A drone's propeller needs a rotor top that links it to the motor's magnet ring and shaft. All heights are above the motor's mounting face.

- Magnet ring: steel, 38.6 inside, 40.6 outside, upper end at 22.4. The magnets inside it end at 20.
- Shaft: 4 mm, passes through and stands out to 38. It should carry no torque.
- Upper bearing: inner ring 5.6 across, top at 20.5; it locates the rotor.
- Windings: up to 21.8, between radii 9 and 16. They need cooling air.
- Rain cap and propeller: stacked from 32.5 upward, on two M3 screws 12 apart whose tips reach down to 27. The cap's underside is at 29.2 at radius 10.4, 26.3 at 16.5 and 24.6 at 21.3.

It turns at up to 6,800 rpm, with 15 N of lift and 0.6 N m. We need 8,000 a year, and they must run true.

Running true at 6,800 rpm calls for shaft bore, ring seat and propeller face on one axis, so the bell is turned from 6061-T6; the windows and threads follow.

Torque goes from ring to web to hub to propeller screws, and the shaft takes none of it. A 38.54 spigot centres the magnet ring, which is bonded on. The 3.98 bore presses on the shaft over 12 mm. The hub's lower end, 5.4 across, touches only the bearing's inner ring.

Over the windings the underside is recessed to 22.4, which leaves 0.6. The web is 2.4 thick at the hub and 1.2 at the rim, and stays below the rain cap. Six 7 mm windows at radius 13.7 let air through and leave spokes 6.7 wide.

The 18 mm hub ends at 32.5 with two M3 threads, 12 apart, of which the screws use 5.5 mm. It is anodised black, with bore, seat and threads masked.

The part in CadQuery (millimetres):

```python
"""Motor bell."""

import cadquery as cq

BOTH = (1, -1)
BASE_TOP = 20.5
SHAFT_D = 4
BELL_D, BELL_SEAT, BELL_Z, BELL_TOP, BELL_HUB_D, BELL_WINDOW_D, BELL_WINDOW_R = 40.6, 38.6, 22.4, 32.5, 18, 7, 13.7
PROP_SCREW_Y = 6

BELL_BORE = SHAFT_D - 0.02
BELL_UPPER = [(BELL_HUB_D / 2 - 0.4, BELL_TOP), (BELL_HUB_D / 2, BELL_TOP - 0.4), (BELL_HUB_D / 2, BELL_Z + 2.4), (BELL_D / 2, BELL_Z + 1.2), (BELL_D / 2, BELL_Z)]
BELL_SPIGOT = [(BELL_SEAT / 2 - 0.33, BASE_TOP), (BELL_SEAT / 2 - 0.03, BASE_TOP + 0.3), (BELL_SEAT / 2 - 0.03, BELL_Z)]
BELL_RECESS = (2.7, 18)
PROP_SCREWS = [(0, s * PROP_SCREW_Y) for s in BOTH]

hub, rim = BELL_RECESS
bell = (
    cq.Workplane("XZ")
    .polyline([(BELL_BORE / 2, BELL_TOP), *BELL_UPPER, *reversed(BELL_SPIGOT), (rim, BASE_TOP), (rim, BELL_Z), (hub, BELL_Z), (hub, BASE_TOP), (BELL_BORE / 2, BASE_TOP)])
    .close()
    .revolve(360, (0, 0), (0, 1))
    .faces(">Z")
    .workplane(origin=(0, 0, BELL_TOP))
    .polarArray(BELL_WINDOW_R, 0, 360, 6)
    .hole(BELL_WINDOW_D)
    .faces(">Z")
    .workplane(origin=(0, 0, BELL_TOP))
    .pushPoints(PROP_SCREWS)
    .hole(3)
)

result = bell
```
